We need the sliding conductor of a vacuum bottle: 400 A, 350 N end load, 20,000 a year.

Datum: its outer terminal face, z = 0, contacts shut. There an M8 stud enters 18 mm and clamps a flexible link at 15 N·m, while a 16 mm spanner holds the stem. From z = 19 to 60.3 it slides in a plastic guide of 20 mm bore. Two opposite keys in the guide, 3.93 mm wide with tips 16.8 mm apart, run from z = 19 to 42.5 and must stop it turning.

A dish of 0.5 mm sheet with a 20.3 mm hole is brazed to you, its upper side at z = 66.8; its floor is flat to 23.9 mm diameter. Everything beyond is vacuum. At z = 81 a 26 mm contact is brazed on, with a spigot 11.9 × 3.4 mm.

The stem travels 6 mm outward. Wear lets it sink up to 2 mm inward, and that limit must be visible outside. Brazing at 830 °C leaves metal soft.

Oxygen-free copper, 19.9 mm across, carries the current and leaves 0.1 mm of play in the guide. With 16 mm flats the terminal face is 201 mm², so 9.4 kN of stud clamping presses the soft copper at 47 MPa.

The stem is turned from a headed blank. The head is 23.5 mm, so its shoulder sits on the dish's flat floor, and its end has a 12 mm socket for the contact. The M8 thread is 22 mm deep and its hole ends at 27.2 mm, far from the vacuum.

Flats and keyways are milled in one set-up. The keyways are 4 mm wide and share the flats' 16 mm depth, so they run out into the flats and leave the terminal face whole. They keep full depth to z = 48.5, because at 6 mm of travel the keys reach that far.

A groove at z = 17 to 18 vanishes into the guide after 2 mm of wear.

The part in FreeCAD (millimetres):

```python
"""Moving stem. The terminal face is z = 0. The flats stay outside the guide, and let its keys into keyways that leave this face whole."""

import math

import FreeCAD as App
import Part
from FreeCAD import Vector

CAP_T = 0.8
CUP_H = 5.5
EDGE = 0.4
ROOT_R = 0.2
THREAD = 8
THREAD_DEPTH = 22
DRILL_D = 6.8
DRILL_DEPTH = 26
MOUTH_D = 9
GUIDE_BORE, GUIDE_PLAY = 20, 0.1
STEM_D = GUIDE_BORE - GUIDE_PLAY
HEAD_D = 23.5  # of the moving stem
FLATS, FLATS_L, FLATS_R = 16, 12, 4.5  # for a 16 spanner
KEYWAY_W, KEYWAY_R = 4, 12.5  # they run on from the flats, and out at the cutter's radius
CONTACT_T = 4
SOCKET_D = 12
SOCKET_DEPTH = 3.5
GAP_MAX = 6
WEAR = 2
MARK_W, MARK_DEPTH = 1, 0.3  # wear groove
BELLOWS_L = 42
NECK_H = 2
HOOD_T = 0.5
HOOD_SINK = NECK_H + 2 * HOOD_T
FLANGE_T = 2.5
NOSE_L = 5
KEY_L = 22
KEY_LEAD = 1.5
ENVELOPE_Z = 32
CONTACT_Z = 85
CUP_Z = ENVELOPE_Z - CUP_H
BELLOWS_Z = CUP_Z + CAP_T
HOOD_Z = BELLOWS_Z + BELLOWS_L
HEAD_Z = HOOD_Z - HOOD_SINK + HOOD_T
MOVING_L = CONTACT_Z - CONTACT_T
NOSE_Z = CUP_Z - FLANGE_T - NOSE_L
MARK_Z = NOSE_Z - WEAR
KEYWAY_L = NOSE_Z + KEY_L + KEY_LEAD + GAP_MAX


def ring_edge(part, d, z):
    """The circular edge of diameter d at height z."""
    return [e for e in part.Edges if isinstance(e.Curve, Part.Circle)
            and abs(2 * e.Curve.Radius - d) + abs(e.Curve.Center.z - z) < 1e-4]


def terminal_hole():
    """A blind, countersunk M8 hole from z = 0 downward; it stays clear of the vacuum."""
    point = DRILL_D / 2 / math.tan(math.radians(70))
    outline = [(0, 0), (0, -DRILL_DEPTH - point), (DRILL_D / 2, -DRILL_DEPTH), (DRILL_D / 2, -THREAD_DEPTH),
               (THREAD / 2, -THREAD_DEPTH), (THREAD / 2, (THREAD - MOUTH_D) / 2), (MOUTH_D / 2, 0), (0, 0)]
    profile = Part.Face(Part.makePolygon([Vector(x, 0, z) for x, z in outline]))
    return profile.revolve(Vector(0, 0, 0), Vector(0, 0, 1), 360)


def slot(width, length, run_out):
    """The cut for the flat or keyway on the +x side, with its round end above z = length."""
    x0, x1, y = FLATS / 2, FLATS / 2 + 2 * run_out, -width / 2
    sides = Part.makePolygon([Vector(x1, y, length), Vector(x1, y, -length), Vector(x0, y, -length), Vector(x0, y, length)])
    end = Part.Arc(Vector(x0, y, length), Vector(x0 + run_out, y, length + run_out), Vector(x1, y, length)).toShape()
    return Part.Face(Part.Wire(sides.Edges + [end])).extrude(Vector(0, width, 0))


stem = Part.makeCylinder(STEM_D / 2, HEAD_Z)
stem = stem.fuse(Part.makeCylinder(HEAD_D / 2, MOVING_L - HEAD_Z, Vector(0, 0, HEAD_Z)))
stem = stem.cut(Part.makeCylinder(SOCKET_D / 2, SOCKET_DEPTH, Vector(0, 0, MOVING_L - SOCKET_DEPTH))).removeSplitter()
stem = stem.makeFillet(ROOT_R, ring_edge(stem, STEM_D, HEAD_Z))
stem = stem.makeChamfer(EDGE, ring_edge(stem, STEM_D, 0) + ring_edge(stem, HEAD_D, MOVING_L) + ring_edge(stem, SOCKET_D, MOVING_L))

mark = Part.makeCylinder(STEM_D, MARK_W, Vector(0, 0, MARK_Z))
mark = mark.cut(Part.makeCylinder(STEM_D / 2 - MARK_DEPTH, MARK_W, Vector(0, 0, MARK_Z)))
stem = stem.cut(mark)

for width, length, run_out in ((STEM_D, FLATS_L, FLATS_R), (KEYWAY_W, KEYWAY_L, KEYWAY_R)):
    cutter = slot(width, length, run_out)
    stem = stem.cut(cutter).cut(cutter.mirror(Vector(0, 0, 0), Vector(1, 0, 0)))

stem = stem.cut(terminal_hole().rotated(Vector(0, 0, 0), Vector(1, 0, 0), 180))

result = stem.removeSplitter()
Part.show(result)
```
